This is the tyre for a 165 g robot that pushes opponents across a wooden floor. Two are needed, for the only robot we build.

The wheel turns at 42 rpm and must give at least 0.09 m/s. If it jams, the drive puts 0.28 N m through it. In normal running it carries up to about 1 N.

Two hub halves close on the tyre from either side. From the wheel's middle plane, their shape is a barrel 19 mm across out to ±3.5 mm, then 45° flanks out to 26 mm across at ±7 mm, then a plain rim to ±8.3 mm. The halves can squeeze the tyre as they close.

Keep the outside diameter under 60 mm and the inner side within 12 mm of the middle plane, to clear the drive. A tyre may weigh 15 g at most. Grip matters more than wear.

At 42 rpm, 0.09 m/s takes a diameter of at least 41 mm. I choose 50.8 mm, which gives 112 mm/s, and a width of 19 mm. That is about 30 cm³, or some 33 g in solid rubber, so the mass limit calls for foam. Firm closed-cell foam also grips wood well. For two pieces it is turned from a slug, one side in each set-up, with no mould.

The bore is 17.8 mm, 0.6 mm tighter all round than the barrel, and the 45° flanks stand 0.6 mm proud of the hub's along the axle, which is 0.42 mm square to the flank. Closing the hub therefore presses foam and hub together while contact glue sets. The glue carries the jam torque: 280 N mm over 1100 mm² at a mean radius of 10.5 mm is 0.024 MPa.

Beyond the rim the sides slope out to full width at 34 mm across. The tread's shoulders are rounded to 4 mm.

The part in OpenSCAD (millimetres):

```openscad
// Tyre.

$fn = 180;

TYRE_D = 50.8;
TYRE_W = 19;
TYRE_SHOULDER = 4;
TYRE_SQUEEZE = 0.6;
TYRE_DISH_R = 17;
RIM_D = 26;
RIM_Z = 8.3;
RIM_T = 1.3;
BARREL_D = 19;
BARREL_Z = 3.5;

// Quarter circle that rounds the shoulder, from the side wall to the tread.
function shoulder(steps = 24) = [
    for (i = [0 : steps])
        let (a = 90 * (1 - i / steps))
        [TYRE_D / 2 - TYRE_SHOULDER + TYRE_SHOULDER * cos(a),
         TYRE_W / 2 - TYRE_SHOULDER + TYRE_SHOULDER * sin(a)]
];

// Radius and height of the tyre's corners, from the bore out: the hub squeezes it.
function tyre_side() = concat(
    [
        [BARREL_D / 2 - TYRE_SQUEEZE, BARREL_Z],
        [RIM_D / 2, RIM_Z - RIM_T + TYRE_SQUEEZE],
        [RIM_D / 2 + 1, RIM_Z + 0.3],
        [TYRE_DISH_R, TYRE_W / 2]
    ],
    shoulder()
);

module section() {
    side = tyre_side();
    polygon(concat(
        [for (p = side) [p[0], -p[1]]],
        [for (i = [len(side) - 1 : -1 : 0]) side[i]]
    ));
}

module tyre() {
    rotate_extrude() section();
}

tyre();
```
